This part carries both shoulder drives of a palletizing robot on its swing table, which has ten M20 threads on a 672 mm circle, and on the same circle a hole and a slot for 12 mm dowels. The shoulder axis lies 300 mm ahead of the swing axis and 568 mm above the table. A 304 mm wide arm turns on it between two reducers: the near one has a 335 mm body and a 395 mm flange seated 190 mm from the middle plane, the far one 380 and 430 mm, seated at 210 mm. Each is held by 24 M12 screws, on a 360 mm circle near and a 404 mm circle far. At full reach the drive rod pulls the far reducer forward with 52 kN and the near one is pushed back about as hard, both in the arm's middle plane; each twists with up to 22.5 kN m. A gas spring's eye, 28 mm wide on a 25 mm pin, pulls 68 kN at 70 mm ahead of and 293 mm above the shoulder, 215 mm to the near side. The levelling rod's fixed pin, with a 50 mm shank and an M16 screw, sits 276 mm behind and 129 mm above the shoulder, on a face 272 mm to the near side. Two buffers with M8 studs meet the arm at its forward limit, 335 mm above the table and 90 mm to either side of the middle. The swing motor, 180 mm square and 350 mm tall, stands 150 mm behind the swing axis. We need 100 a year for wet halls.

The two opposite 52 kN forces act in the arm's middle plane, about 200 mm inside the reducers' seats, so each also wrenches its cheek with 10 to 11 kN m. At the table all this cancels, but between the cheeks it must pass through iron. So the two cheeks must be one piece, tied close below the arm. I cast them in ductile iron with a core package. A deck 30 mm thick, its top 300 mm above the table, joins the cheeks and runs into them with 36 mm radii; hollow pillars carry the load down to a 32 mm foot flange. The cheeks are 460 mm across and start 158 mm from the middle, 6 mm clear of the arm. Behind the reducer flanges they keep 32 mm of iron on the near side and 52 mm on the far side. The spring's fork has a 32 mm gap, 2 mm a side for the eye. The back is open at the top for the motor. Water falls in there too, so two grooves 12 mm wide and 6 mm deep are milled across the underside of the foot from the hollow to the back rim, 50 mm to either side of the middle. Without them nothing would drain it below the side windows, 71 mm above the table. On its way out it still wets the motor's foot and the cables, and it would run down into the base, where the sockets are, through two 8 mm tooling holes in the table, 140 mm behind the swing axis and 242 mm to either side. Those two must be plugged flush before the turret goes on. From the rim the water drips on the base's stop ring, 2 mm under the table, and some can creep in there. So I ask the base's designer to plug the four 8 mm tooling holes in the shelf round the swing reducer, and to drill a 12 mm drain out through the wall just above that shelf. Covers close windows in the front and side walls, where hands reach the cables. The heads of the M20 screws get milled spot faces, since the flange's top is left as cast.

CAD program (build123d, mm):

```python
"""Turret."""

import math
from bisect import bisect
from collections import namedtuple
from build123d import *

UP, DOWN, AHEAD, NEAR, FAR = (0, 0, 1), (0, 0, -1), (1, 0, 0), (0, -1, 0), (0, 1, 0)
CUT = Mode.SUBTRACT
Holes = namedtuple("Holes", "spots out d depth kind through", defaults=("drill", False))
Seat = namedtuple("Seat", "at out d depth free lead span", defaults=(0, 0, True, 0))
Reducer = namedtuple("Reducer", "length body flange flange_z output discs_z pins pin posts post post_circle bore lid")


def polar(length, angle):
    return Vector(length, 0).rotate(Axis.Z, angle)


def circle_of(angles, d, z=0, at=(0, 0)):
    """Points on a bolt circle: so many at even steps, or at the angles listed."""
    angles = [360 * k / angles for k in range(angles)] if isinstance(angles, int) else angles
    return [level(at, z) + polar(d / 2, a) for a in angles]


def corners_of(wide, high, z=0, at=(0, 0)):
    return [level(at, z) + Vector(i * wide / 2, j * high / 2) for i, j in ((1, 1), (-1, 1), (-1, -1), (1, -1))]


def both_sides(half, across="y"):
    """The corners of half an outline, and their mirror image."""
    return [*half, *(((x, -y, *r) if across == "y" else (-x, y, *r)) for x, y, *r in reversed(half))]


def level(at, z):
    return Vector(*tuple(at)[:2], z)


def upright(origin, out):
    """The plane of a wall that looks along out, with its y upward."""
    return Plane(origin, x_dir=Vector(UP).cross(Vector(out)), z_dir=out)


def holes_in(plane, spots, *sizes):
    return Holes([plane.from_local_coords(Vector(p)) for p in spots], tuple(plane.z_dir), *sizes)


STOCK = 4
DRAFT = 1.2
EDGE = 0.6
BREAK = 0.4
T3 = 3.04
FACED = 32  # what is left of a 38.1 plate that is faced flat within 0.1
CLEAR = {3: 3.4, 4: 4.5, 5: 5.5, 6: 6.6, 8: 9, 10: 11, 12: 13.5, 16: 17.5, 20: 22}
TOOLING = 8  # holes by which large work is screwed to the table, countersunk in a face that is milled
ZERO_PIN = 8  # a setting pin of this size drops through two holes of an axis at its zero, where the encoder is set
BASE_Z, SHOULDER_OUT, SHOULDER_UP = 1070, 300, 935
LEAN = 16.5
DROOP = 32
TAIL_ANGLE = 177
LOWER_ANGLE, CRANK_ANGLE = 90 - LEAN, TAIL_ANGLE - DROOP
REAR_LEVER = polar(305, 155)
SHOULDER = Vector(SHOULDER_OUT, BASE_Z + SHOULDER_UP)
ARM_REDUCER = Reducer(188, 335, 395, (150, 180), 315, (32, 143), 40, 10, 18, 26, 240, 57, 14)
CRANK_REDUCER = Reducer(200, 380, 430, (170, 200), 360, (32, 155), 46, 10, 18, 26, 240, 57, 14)  # axis 3 has no balancer, and takes the next size
BUFFER = (40, 30, 8, 23)  # across, high, stud, stud length
TABLE_Z = 335
TABLE_D = 736
SWING_ZERO = polar(345, 144)
SINK_D = 22.4  # ISO 10642 M10
TURRET_Z, FLANGE_H = BASE_Z + TABLE_Z + FACED, 32
TURRET_BOLTS = circle_of(range(18, 360, 36), 672)
TURRET_DOWELS = circle_of((36, 180), 672)
DOWEL = 12
SPOT_FACE = (33, 3)  # DIN 974-1, for the head of an M20: across, deep
FOOT_GROOVE = (12, 6, 50)  # two under the foot drain the hollow to the back rim: across, deep, from the middle
HUB = Vector(SHOULDER_OUT, SHOULDER.Y - TURRET_Z)
TUB_FRONT, TUB_SIDE, TUB_H, TUB_WALL, DECK_Z, NOSE_BACK = 285, 270, 195, 18, 300, 110
TUB_BACK, TUB_CORNER, TUB_MOUTH = -280, 165, -62
DECK_T, DECK_EDGE, DECK_FILLET, DECK_CORNER = 30, 45, 36, 24  # the deck ties the cheeks, which the drive rod pulls opposite ways
PILLAR_ROWS = [(z, x0, x1, -y, y, 24, r, r) for z, x0, x1, y, r in ((20, -60, 278, 265, 190), (190, -40, 278, 262, 176), (270, -15, 282, 256, 140), (330, 5, 325, 251, 95), (380, 38, 400, 249, 45), (430, 48, 455, 247, 14))]
CHEEK_D, CHEEK_IN, CHEEK_OUT = 460, 158, 255
PILLAR_IN, WEB_IN, WEB_OUT = CHEEK_IN + 4, 180, 243
CHEEK_WEB = [(44, 395), (300, 395), (150, 730), (20, 740), (10, 640, 20), (55, 560, 60)]
POCKET_SIDE, POCKET_BACK = 232, (-30, 15)  # the pillar's back wall runs down to the table: its inner face at the foot and under the deck
SCREW_RELIEF = (416, 22)  # in the foot of that wall, for the heads of the table's screws: across, high
CHEEK_POCKET = [(DECK_EDGE, 100), (DECK_EDGE, POCKET_SIDE), (165, POCKET_SIDE, 60), (245, 140), (245, 100)]
PILLAR_POCKET, PILLAR_POCKET_N = [(32, 260), (180, 260), (225, 330, 12), (130, 395, 20), (68, 410, 12)], (184, 224)
OUTPUT_N = 40  # each reducer's output face, from the arm's middle plane
CASE_N, PLATE_N = (OUTPUT_N + z for z in ARM_REDUCER.flange_z)
CRANK_CASE_N, CRANK_PLATE_N = (OUTPUT_N + z for z in CRANK_REDUCER.flange_z)
CASE_CIRCLE, RECESS_D = 360, 404
CRANK_CIRCLE, CRANK_RECESS_D, CRANK_TAP_L = 404, 436, 36  # in the far cheek
CASE_SPOTS, CRANK_CASE_SPOTS = (circle_of([side * a for side in (1, -1) for a in (15, 45, 60, 75, 105, 120, 135, 165)], d) for d in (CASE_CIRCLE, CRANK_CIRCLE))
SUNK_SPOTS, CRANK_SUNK_SPOTS = (circle_of((0, 30, 90, 150, 180, 210, 270, 330), d) for d in (CASE_CIRCLE, CRANK_CIRCLE))  # under the motor plates
STOP_RIB_ANGLE = -97.5
CHEEK_LUG, CHEEK_LUG_N = (48, 68), 228
LOWER_ZERO, CRANK_ZERO = polar(238, STOP_RIB_ANGLE), Vector(280, 35)
LUG_D, LUG_IN, LUG_OUT = 105, 195, 272
BALANCER_FOOT, BALANCER_N, EAR_D, EAR_GAP = Vector(70, 293), 215, 72, 32
STOP_WALL, STOP_WALL_HALF = (160, 188, 360), 120  # back, front, top; it stands clear of the cheeks
FRONT_WALL = upright((TUB_FRONT, 0, 168), AHEAD)
FRONT_SEAT = (320, 248, 8)  # the flat under the front cover
FRONT_WINDOW = [(-125, -95, 20), (125, -95, 20), (125, 95, 20), (-55, 95, 20), (-125, 28, 20)]
FRONT_SPOTS = [(-145, -108), (145, -108), (145, 10), (145, 108), (-62, 108), (-145, 25)]
SIDE_WALLS = [upright((-20, side * TUB_SIDE, 116), (0, side, 0)) for side in (-1, 1)]
SIDE_COVER, SIDE_SPOTS = (226, 148), corners_of(204, 126)
SIDE_WINDOW, SIDE_WINDOW_AHEAD = (64, 90, 30), 62  # it opens ahead of the pillar's back wall
CHEEKS = [upright((HUB.X, 0, HUB.Y), out) for out in (NEAR, FAR)]
CHEEK_SEATS = [(ARM_REDUCER.body, RECESS_D, CASE_N), (CRANK_REDUCER.body, CRANK_RECESS_D, CRANK_CASE_N)]  # of each cheek: bore, recess, the recess's floor
SHANK_D = 50
SHANK_L = 30
CAP_T = 8
FOOT_BALL = (25, 28, 40.7)
FOOT_PIN_D = FOOT_BALL[0]
FOOT_PIN_HOLES = Holes(circle_of((90, 270), 43, CAP_T), UP, CLEAR[6], CAP_T, "drill", True)
TURRET_SEATS = [
    *(Seat(cheek.from_local_coords((0, 0, n)), tuple(cheek.z_dir), d, depth, free) for cheek, (bore, recess, floor) in zip(CHEEKS, CHEEK_SEATS)
      for n, d, depth, free in ((CHEEK_OUT, recess, CHEEK_OUT - floor, recess - 2 * STOCK), (floor, recess, 0, bore - 2 * STOCK), (floor, bore, floor - CHEEK_IN + 1, bore - 2 * STOCK))),
    Seat(CHEEKS[0].from_local_coords(level(REAR_LEVER, LUG_OUT)), NEAR, LUG_D + 10, 0, SHANK_D - 2 * STOCK), Seat(CHEEKS[0].from_local_coords(level(REAR_LEVER, LUG_OUT)), NEAR, SHANK_D, SHANK_L),
    Seat(CHEEKS[0].from_local_coords(level(BALANCER_FOOT, CHEEK_OUT)), NEAR, EAR_D + 10)]
TURRET_HOLES = {
    "tooling": Holes([p for wide in (80, 220) for p in corners_of(90, wide, DECK_Z, (180, 0))], UP, TOOLING, DECK_T, "drill", True),
    "foot": Holes([level(p, 0) for p in TURRET_BOLTS], DOWN, CLEAR[20], FLANGE_H, "drill", True),
    "spot faces": Holes([level(p, FLANGE_H) for p in TURRET_BOLTS], UP, *SPOT_FACE, "flat"),
    "dowels": Holes(TURRET_DOWELS, DOWN, DOWEL, FLANGE_H, "ream", True),
    "swing zero": Holes([SWING_ZERO], DOWN, CLEAR[ZERO_PIN], FLANGE_H, "drill", True),
    "lower arm zero": Holes([CHEEKS[0].from_local_coords(level(LOWER_ZERO.rotate(Axis.Z, LOWER_ANGLE), -CHEEK_LUG_N))], FAR, ZERO_PIN, CHEEK_LUG_N - CHEEK_IN, "ream", True),
    "crank zero": Holes([CHEEKS[0].from_local_coords(level(CRANK_ZERO.rotate(Axis.Z, CRANK_ANGLE), -WEB_OUT))], FAR, ZERO_PIN, WEB_OUT - WEB_IN, "ream", True),
    "near case": holes_in(CHEEKS[0].offset(CASE_N), CASE_SPOTS + SUNK_SPOTS, 12, CASE_N - CHEEK_IN, "tap", True),
    "far case": holes_in(CHEEKS[1].offset(CRANK_CASE_N), CRANK_CASE_SPOTS + CRANK_SUNK_SPOTS, 12, CRANK_TAP_L, "tap"),
    "stub": holes_in(CHEEKS[0].offset(LUG_OUT - SHANK_L), [REAR_LEVER], 16, 36, "tap"),
    "foot pin": holes_in(CHEEKS[0].offset(CHEEK_OUT), [BALANCER_FOOT], FOOT_PIN_D, 85, "ream", True),
    "foot pin head": holes_in(CHEEKS[0].offset(CHEEK_OUT - CAP_T), [BALANCER_FOOT + p for p in FOOT_PIN_HOLES.spots], 6, 15, "tap"),
    "front": holes_in(FRONT_WALL, FRONT_SPOTS, 6, 15, "tap"),
    "near side": holes_in(SIDE_WALLS[0], SIDE_SPOTS, 6, 15, "tap"),
    "far side": holes_in(SIDE_WALLS[1], SIDE_SPOTS, 6, 15, "tap"),
    "buffers": Holes([Vector(STOP_WALL[1], y, 335) for y in (-90, 90)], AHEAD, BUFFER[2], STOP_WALL[1] - STOP_WALL[0], "tap", True),
}


def outline(corners):
    """A sketch through corners (x, y) or (x, y, radius)."""
    points = [tuple(c)[:2] for c in corners]
    if sum(a[0] * b[1] - a[1] * b[0] for a, b in zip(points, points[1:] + points[:1])) < 0:
        points.reverse()
    with BuildSketch() as sketch:
        Polygon(*points, align=None)
        for x, y, radius in (c for c in corners if len(c) > 2):
            fillet(sketch.vertices().sort_by_distance((x, y, 0))[0], radius)
    return sketch.sketch


def oblong(wide, high, radius=0, at=(0, 0)):
    return outline([(p.X, p.Y, radius) if radius else (p.X, p.Y) for p in corners_of(wide, high, 0, at)])


def prism(sketch, z0, z1, plane=Plane.XY, mode=Mode.ADD):
    return extrude(plane.offset(z0) * sketch, amount=z1 - z0, dir=plane.z_dir, mode=mode)


def rounds(d, z0, z1, spots=((0, 0),), plane=Plane.XY, mode=Mode.ADD):
    with Locations(*[plane.location * Pos(level(p, (z0 + z1) / 2)) for p in spots]):
        Cylinder(d / 2, abs(z1 - z0), mode=mode)


def boss(d, z0, z1, at=(0, 0), parting=0, plane=Plane.XY, edge=3):
    """A cast boss with rounded edges, d across at the parting and drafted from there."""
    ends = [(d / 2 - abs(z - parting) * math.tan(math.radians(DRAFT)), z, edge) for z in (z0, z1)]
    waist = [(d / 2, parting)] if z0 < parting < z1 else []
    place = plane.location * Pos(level(at, 0))
    revolve(place * (Plane.XZ * outline([(0, z0), ends[0], *waist, ends[1], (0, z1)])), Axis.Z.located(place))


def even(rows, step):
    """Rows at even steps, on curves that pass through the given ones and never overshoot them."""
    xs = [row[0] for row in rows]
    rates = [[(v - u) / (b[0] - a[0]) for u, v in zip(a, b)] for a, b in zip(rows, rows[1:])]
    slopes = [rates[0], *([2 * p * q / (p + q) if p * q > 0 else 0 for p, q in zip(a, b)] for a, b in zip(rates, rates[1:])), rates[-1]]
    count = math.ceil((xs[-1] - xs[0]) / step) if len(rows) > 2 else 1
    for i in range(count + 1):
        x = xs[0] + (xs[-1] - xs[0]) * i / count
        k = min(bisect(xs, x), len(xs) - 1) - 1
        h = xs[k + 1] - xs[k]
        t = (x - xs[k]) / h
        yield [(1 + 2 * t) * (1 - t) ** 2 * a + t * (1 - t) ** 2 * h * p + t * t * (3 - 2 * t) * b + t * t * (t - 1) * h * q for a, b, p, q in zip(rows[k], rows[k + 1], slopes[k], slopes[k + 1])]


def column(rows, step=36):
    """The pillar's body, lofted along z."""
    with BuildPart() as body:
        loft([Plane.XY.offset(z) * outline([(x0, y0, back), (x1, y0, near), (x1, y1, far), (x0, y1, back)]) for z, x0, x1, y0, y1, back, near, far in even(rows, step)], ruled=len(rows) == 2)
    return body.part


def drill(*patterns):
    mouths = [(holes, Plane(p, z_dir=holes.out)) for holes in patterns for p in holes.spots]
    if mouths:
        add([Solid.make_cylinder(holes.d / 2, holes.depth + 1, mouth.offset(-holes.depth)) for holes, mouth in mouths], mode=CUT)
    if sunk := [mouth.location for holes, mouth in mouths if holes.kind == "sink"]:
        with Locations(*sunk):
            Cone(0, SINK_D / 2, SINK_D / 2, align=(Align.CENTER, Align.CENTER, Align.MAX), mode=CUT)


def mill(seats):
    add([Solid.make_cylinder(seat.d / 2, seat.depth + STOCK + 1, Plane(seat.at, z_dir=seat.out).offset(-seat.depth)) for seat in seats], mode=CUT)
    add([Solid.make_cone(seat.d / 2 - EDGE, seat.d / 2 + 2 * EDGE, 3 * EDGE, Plane(seat.at, z_dir=seat.out).offset(-2 * EDGE)) for seat in seats if seat.depth and seat.lead], mode=CUT)


def rims(piece, z, window=math.inf):
    """The outlines of a piece's level faces at z, and their windows from that mean width on."""
    faces = piece.faces().filter_by(GeomType.PLANE).filter_by(Axis.Z).filter_by(lambda face: abs(face.center().Z - z) < 0.01)
    return [wire for face in faces for wire in (face.outer_wire(), *face.inner_wires().filter_by(lambda inner: inner.length >= math.pi * window))]


def break_edges(wires):
    chamfer([edge for wire in wires for edge in wire.edges()], BREAK)


def boss_rims(piece, seats):
    """The outlines of a link's faced bosses."""
    return [ShapeList(rims(piece, seat.at.Z)).sort_by_distance(seat.at)[0] for seat in seats if not seat.depth]


def machined(body, room, seats, holes, broken=False):
    """A casting less its cores, with its seats milled and its holes drilled."""
    with BuildPart() as piece:
        add(body)
        add(room, mode=CUT)
        mill(seats)
        drill(*holes.values())
        if broken:
            break_edges(boss_rims(piece, seats))
    return piece.part


def tub_plan(front, wall=0):
    return outline(both_sides([(front, TUB_SIDE - 4 - wall, 12), (TUB_BACK + wall, TUB_SIDE - 4 - wall, TUB_CORNER - wall)]))


def turret_body():
    foot = HUB + BALANCER_FOOT
    ear = Pos(foot) * Rot(0, 0, math.degrees(math.atan2(BALANCER_FOOT.Y, BALANCER_FOOT.X)))
    lug = Pos(HUB) * Rot(0, 0, LOWER_ANGLE + STOP_RIB_ANGLE) * oblong(*CHEEK_LUG, 10, (CHEEK_D / 2, 0))
    with BuildPart() as pillar:
        add(column(PILLAR_ROWS, 50))
        prism(outline(both_sides([(PILLAR_IN, DECK_Z, DECK_FILLET), (PILLAR_IN, HUB.Y)], "x")), TUB_BACK, TABLE_D, Plane.YZ, CUT)
        prism(outline(both_sides([(TUB_FRONT, PILLAR_IN, DECK_FILLET), (TABLE_D, PILLAR_IN)])), 0, HUB.Y, mode=CUT)
        extrude(FRONT_WALL * oblong(*FRONT_SEAT), 2 * T3, taper=-45, mode=CUT)
    with BuildPart() as body:
        boss(TABLE_D, -STOCK, FLANGE_H, parting=-STOCK)
        prism(tub_plan(NOSE_BACK - 20), FLANGE_H, TUB_H)
        for wall in SIDE_WALLS:
            prism(oblong(SIDE_COVER[0] + 8, SIDE_COVER[1] + 6, 8), -TUB_WALL, 0, wall)
        prism(outline(both_sides([(NOSE_BACK, CHEEK_IN + 16), (TUB_FRONT, CHEEK_IN + 16, 14)])), FLANGE_H, DECK_Z)
        prism(outline([(STOP_WALL[0], DECK_Z), (STOP_WALL[1], DECK_Z), (*STOP_WALL[1:], 2), (STOP_WALL[0], STOP_WALL[2], 12)]), -STOP_WALL_HALF, STOP_WALL_HALF, Plane.XZ)
        for side in (1, -1):
            prism(outline(CHEEK_WEB), *sorted((side * WEB_IN, side * WEB_OUT)), Plane.XZ)
            boss(CHEEK_D, *sorted((side * CHEEK_IN, side * CHEEK_OUT)), HUB, side * CHEEK_IN, Plane.XZ, 8)
            prism(lug, *sorted((side * (CHEEK_IN + 2), side * CHEEK_LUG_N)), Plane.XZ)
        boss(LUG_D, LUG_IN, LUG_OUT + STOCK, HUB + REAR_LEVER, LUG_IN, Plane.XZ)
        prism(ear * oblong(24, 1.4 * EAR_D, 5, (-EAR_D - 2, 0)), CHEEK_IN + 10, CHEEK_OUT - 2, Plane.XZ)
        for n0, n1 in ((CHEEK_IN + 14, BALANCER_N - EAR_GAP / 2), (BALANCER_N + EAR_GAP / 2, CHEEK_OUT - 3)):
            prism(ear * outline(both_sides([(-EAR_D, EAR_D / 2), (EAR_D / 2, EAR_D / 2, EAR_D / 2 - 1)])), n0, n1, Plane.XZ)
        boss(EAR_D - 6, BALANCER_N + EAR_GAP, CHEEK_OUT + STOCK, foot, CHEEK_IN, Plane.XZ)
        add(pillar.part)
    return body.part


def turret_room():
    foot = Vector(POCKET_BACK[0], 0, -2 * STOCK)
    rise = Vector(POCKET_BACK[1], 0, DECK_Z - DECK_T) - foot
    with BuildPart() as room:
        extrude(Pos(foot) * oblong(NOSE_BACK, 2 * POCKET_SIDE, 16, (NOSE_BACK / 2, 0)), rise.length, dir=rise)
        prism(tub_plan(TUB_MOUTH, TUB_WALL + 2), -2 * STOCK, TUB_H + 1)
        rounds(SCREW_RELIEF[0], -2 * STOCK, SCREW_RELIEF[1])
        prism(outline(both_sides([(2 * TUB_MOUTH, CHEEK_IN - 8), (TUB_FRONT - TUB_WALL, CHEEK_IN - 8, 24)])), -2 * STOCK, DECK_Z - DECK_T)
        prism(outline(both_sides([(2 * TUB_MOUTH, PILLAR_IN), (DECK_EDGE, PILLAR_IN, DECK_CORNER)])), 0, DECK_Z + DECK_FILLET + 1)
        rounds(SHANK_D - 2 * STOCK, LUG_OUT - SHANK_L + STOCK, LUG_OUT + 2 * STOCK, [REAR_LEVER], CHEEKS[0])
        prism(outline(FRONT_WINDOW), -2 * TUB_WALL, STOCK, FRONT_WALL)
        for wall, cheek, (bore, recess, floor), side in zip(SIDE_WALLS, CHEEKS, CHEEK_SEATS, (1, -1)):
            prism(oblong(*SIDE_WINDOW, (side * SIDE_WINDOW_AHEAD, 0)), -3 * TUB_WALL, STOCK, wall)
            prism(outline([(x, side * y, *r) for x, y, *r in CHEEK_POCKET]), -2 * STOCK, DECK_Z - DECK_T)
            prism(outline(PILLAR_POCKET), *sorted(side * n for n in PILLAR_POCKET_N), Plane.XZ)
            rounds(bore - 2 * STOCK, CHEEK_IN - 1, CHEEK_OUT, plane=cheek)
            rounds(recess - 2 * STOCK, floor + STOCK, CHEEK_OUT + 1, plane=cheek)
    return room.part


with BuildPart() as turret:
    add(machined(turret_body(), turret_room(), TURRET_SEATS, TURRET_HOLES))
    split(bisect_by=Plane.XY)
    for side in (1, -1):
        prism(oblong(TABLE_D / 2, FOOT_GROOVE[0], 0, (-TABLE_D / 2, side * FOOT_GROOVE[2])), -STOCK, FOOT_GROOVE[1], mode=CUT)

result = turret.part
```
